A rail cart's welded steel frame has an upright cheek plate outside its side plate at each wheel. The cheek carries the outer wheel bearing, up to 7 kN. This part sets the cheek's distance and braces it against leaning.

Datum: the side plate's outer face, and the floor's top.
- Cheek: from 78.1 to 86.1 out, 133.5 high. It is lowered into place after this part and may be slotted up to 60 from its foot.
- Floor edge and inner face of the side cover: 111 out. The gap between cheek and cover is to be closed.
- A moving deck comes down to 101.5 above the floor at 20 to 24 out, and to 140 beyond 31.
- Along the lane there are 23 mm free, between hexagon spacers and the bearing's flange.
- 1600 a year; dry warehouse.

The part has to place the cheek as well as hold it, so I make it a flat plate that crosses the cheek in a half-lap. It is laser-cut from 7.94 mm S235, which welds to the rest of the frame and takes 8 of the 23 mm available.

The slot is open at the top, 8.5 wide for the 7.94 cheek, and starts 55.5 above the floor. The cheek, slotted from below to the same height, drops over it and stands at its distance without a jig stop. Hot-rolled plate can come 0.3 over its nominal thickness, at 8.24, and a closer slot of 8.14 would shut it out by 0.1. At 8.5 it enters with 0.26 to spare, and a cheek of nominal thickness still stands within 0.3 of its distance. This plate can come as thick, so I ask the cheek's designer to make the cheek's own slot 8.5 wide too.

Between side plate and cheek the plate is 97.5 high, which leaves 4 under the deck's skirt. Outside the cheek nothing comes below 140, so an ear rises there to 133.5, level with the cheek's top. It ends 1 mm short of the side cover and so closes the gap without touching the cover.

CAD program (build123d, mm):

```python
"""Gusset. Places a cheek and ties it to the side plate; its ear shuts the gap between cheek and side cover.
x is the distance from the cart's middle, with the side plate's outer face at 290.94; the floor's top is at z = -15.5"""

from build123d import *

T8 = 7.94
Z_FLOOR = -15.5
SIDE_IN = 283
SIDE_OUT = SIDE_IN + T8
FLOOR_HALF = 402
CHEEK_OUT = 377
CHEEK_TOP = 118
CHEEK_IN = CHEEK_OUT - T8
GUSSET_TOP = 82
LAP_Z = 40
LAP_PLAY = 0.56  # hot-rolled plate can come 0.3 over its nominal thickness
CUT = Mode.SUBTRACT


def patch(u0, u1, v0, v1, r=0, mode=Mode.ADD):
    with Locations(((u0 + u1) / 2, (v0 + v1) / 2)):
        RectangleRounded(abs(u1 - u0), abs(v1 - v0), r, mode=mode) if r else Rectangle(abs(u1 - u0), abs(v1 - v0), mode=mode)


with BuildPart() as p:
    with BuildSketch(Plane.XZ):
        patch(SIDE_OUT, FLOOR_HALF - 1, Z_FLOOR, GUSSET_TOP)
        patch(CHEEK_OUT, FLOOR_HALF - 1, GUSSET_TOP, CHEEK_TOP)
        patch(CHEEK_IN - LAP_PLAY / 2, CHEEK_OUT + LAP_PLAY / 2, LAP_Z, CHEEK_TOP, mode=CUT)
    extrude(amount=T8 / 2, both=True)

result = p.part
```
